Two neighbouring AA cells in a toy's battery tray must be joined in series at one end. The part sits on the tray's plastic end wall, which is 2.4 mm thick; take the top edge of its inner face as zero. The cell axes are 14.6 mm apart and 6.35 mm below zero. The cell ends stand between 1.6 and 2.3 mm from the wall, depending on the cell, and each wants 2 to 5.5 N. At the plus cell two moulded shoulders, 6.6 mm apart, stand 2.8 mm out from the wall at the height of the axis. The contact must stay between and behind them, so that a cell put in backwards does not touch it.

The deck is 1.35 mm above the wall. The place is 23.9 mm wide. On the outer side, two moulded keepers lap the last 1.3 mm of each edge, 2.35 to 6.05 mm down, and leave 0.27 mm between themselves and the wall. It carries up to 2.8 A and must not corrode in a damp cupboard. It goes on by hand, from above, with no tool. 300,000 a year.

One strip can be spring, conductor and fastening if it straddles the wall. I stamp and bend it from 0.25 mm spring steel, which fits the 0.27 mm behind the keepers, and plate it with nickel against rust and for contact.

It is 23.6 mm wide. The back runs down the outer face behind the keepers, which take the cells' push. Over the wall it bends at 1 mm inside radius and stays under the deck.

On the inner side it divides into two leaves, 5.8 mm wide and 7 mm long, leaning 21° off the wall. Free, their tips stand about 2.7 mm out at the height of the cell axes, so every cell length bends them by 0.4 to 1.1 mm. The plus cell's leaf has 0.4 mm to the shoulder on each side and stays 0.1 mm behind their faces. At 5.5 N and a lever of 7.2 mm, a leaf sees 40 N mm on 0.06 mm³, about 650 MPa. Hardened spring steel stays elastic there, where soft brass would take a set. The back has a 1.6 mm eye in its middle.

The part in build123d (millimetres):

```python
"""Bridge contact. x runs from the wall's inner face toward the cells, z up; z = 0 is the underside of the arch, 0.75 mm above the wall's top edge."""

import cmath
import math
from build123d import *

ADD, CUT = Mode.ADD, Mode.SUBTRACT
DRAFT = 1.0
CELL_PITCH = 14.6
BAY_END = 2.4
CLIP_T, CLIP_R, CLIP_W, CLIP_BACK, LEAF_W, CLIP_LEAF, CLIP_ANGLE = 0.25, 1, 9, 5.7, 5.8, 7, 21  # the leaves as they stand free: 2 to 5.5 N on cells of 49.2 to 50.5
CLIP_EYE = 2.5
CLIP_EYE_D = 1.6
LEAF_ROOT = CLIP_R + 0.1


def turn(degrees):
    return cmath.rect(1, math.radians(degrees))


def xy(v):
    return v.real, v.imag


def outline(points):
    """A face from corners (x, y) or (x, y, radius)."""
    corners = [complex(p[0], p[1]) for p in points]
    ends, edges = [], []
    for k, p in enumerate(points):
        c, r = corners[k], p[2] if len(p) > 2 else 0
        u, v = corners[k - 1] - c, corners[(k + 1) % len(points)] - c
        u, v = u / abs(u), v / abs(v)
        half = abs(cmath.phase(v / u)) / 2
        ends.append((c + u * r / math.tan(half), c + (u + v) / abs(u + v) * r * (1 / math.sin(half) - 1), c + v * r / math.tan(half)) if r else (c, None, c))
    for k, (a, mid, b) in enumerate(ends):
        if mid is not None:
            edges.append(Edge.make_three_point_arc(xy(a), xy(mid), xy(b)))
        edges.append(Edge.make_line(xy(b), xy(ends[(k + 1) % len(ends)][0])))
    face = Face(Wire(edges))
    return face if face.normal_at().Z > 0 else -face


def box(x0, y0, x1, y1, r=0):
    return [(x0, y0, r), (x1, y0, r), (x1, y1, r), (x0, y1, r)]


def prism(face, z0, z1, draft=DRAFT):
    """The face as it is at z0, drawn to z1 and narrowing by the draft."""
    face = face if isinstance(face, (Face, Compound)) else outline(face)
    way = Vector(0, 0, abs(z1 - z0))
    solid = Solid.extrude_taper(face, way, draft) if draft else Solid.extrude(face, way)
    return Pos(0, 0, z0) * (solid if z1 > z0 else solid.mirror(Plane.XY))


def pad(face, z0, z1, mode=ADD, draft=DRAFT):
    add(prism(face, z0, z1, draft), mode=mode)


def leaf_gaps(centres):
    """From and to, across a contact, where there is no leaf."""
    edges = [min(centres) - CLIP_W / 2, *(y + s * LEAF_W / 2 for y in centres for s in (-1, 1)), max(centres) + CLIP_W / 2]
    return list(zip(edges[::2], edges[1::2]))


centres = [-CELL_PITCH / 2, CELL_PITCH / 2]

t, r, lean = CLIP_T, CLIP_R, turn(CLIP_ANGLE)
a, b = complex(r - BAY_END, -r), complex(-r, -r)
side = lambda radius: [a - radius - CLIP_BACK * 1j, a - radius, a + radius * turn(135), a + radius * 1j, b + radius * 1j, b + radius * turn(45 + CLIP_ANGLE / 2), b + radius * lean, b + (radius - CLIP_LEAF * 1j) * lean]
y0, y1 = min(centres) - CLIP_W / 2, max(centres) + CLIP_W / 2
with BuildPart() as clip:
    with BuildSketch(Plane.XZ.offset(-y1)):
        with BuildLine():
            for radius in (r, r + t):
                p = [xy(v) for v in side(radius)]
                Line(p[0], p[1]), ThreePointArc(*p[1:4]), Line(p[3], p[4]), ThreePointArc(*p[4:7]), Line(p[6], p[7])
            for k in (0, -1):
                Line(xy(side(r)[k]), xy(side(r + t)[k]))
        make_face()
    extrude(amount=y1 - y0)
    for start, end in leaf_gaps(centres):
        pad(box(-LEAF_ROOT, start, 5, end), -CLIP_LEAF - 2, 1, CUT, 0)
    with Locations(Plane.YZ.offset(-BAY_END) * Pos(0, -r - CLIP_BACK + CLIP_EYE)):
        Cylinder(CLIP_EYE_D / 2, 1.2, mode=CUT)

result = clip.part
```
